On the lower end of a gearbox shaft sits a toothed pulley, 122 mm in diameter and flush with the shaft's end, whose teeth are open at the bottom so that the belt can be slipped on from below. Something must then close that end and keep the 40 mm wide belt, whose back runs at 130 mm diameter, from creeping off at 207 rpm. The shaft is 40 mm in diameter with an M12 thread in its end; a guard wall stands 79 mm from the axis, which may come 5 mm nearer when the belt is tensioned, and 47 mm is free below the shaft. Forty are needed a year, for a place inside a guard that coolant mist can reach.

The belt has to go on first, so this is a loose disc and not a shoulder of the pulley. It is 138 mm across: 4 mm beyond the belt's back all round, enough to stop the belt's edge, and still 5 mm from the guard wall when the shaft stands at the near end of its travel.

One 13.5 mm hole in the middle takes the M12 screw into the shaft's end. The same screw therefore holds the disc and, since the disc covers the pulley's bore, keeps the pulley on the shaft. No torque passes through the disc, so it has neither key nor dowel.

It is laser-cut from 6 mm C45 plate and blackened. With two flat faces and one hole there is nothing left to machine.

The part in CadQuery (millimetres):

```python
"""Pulley flange."""

import cadquery as cq

SMALL_PULLEY_D = 122
PULLEY_FLANGE_D = SMALL_PULLEY_D + 16

CLEARANCE = {4: 4.5, 5: 5.5, 6: 6.6, 8: 9, 10: 11, 12: 13.5, 16: 17.5}
inside = CLEARANCE[12]
outside = PULLEY_FLANGE_D
length = 6

result = cq.Workplane("XY").circle(outside / 2).circle(inside / 2).extrude(length)
```
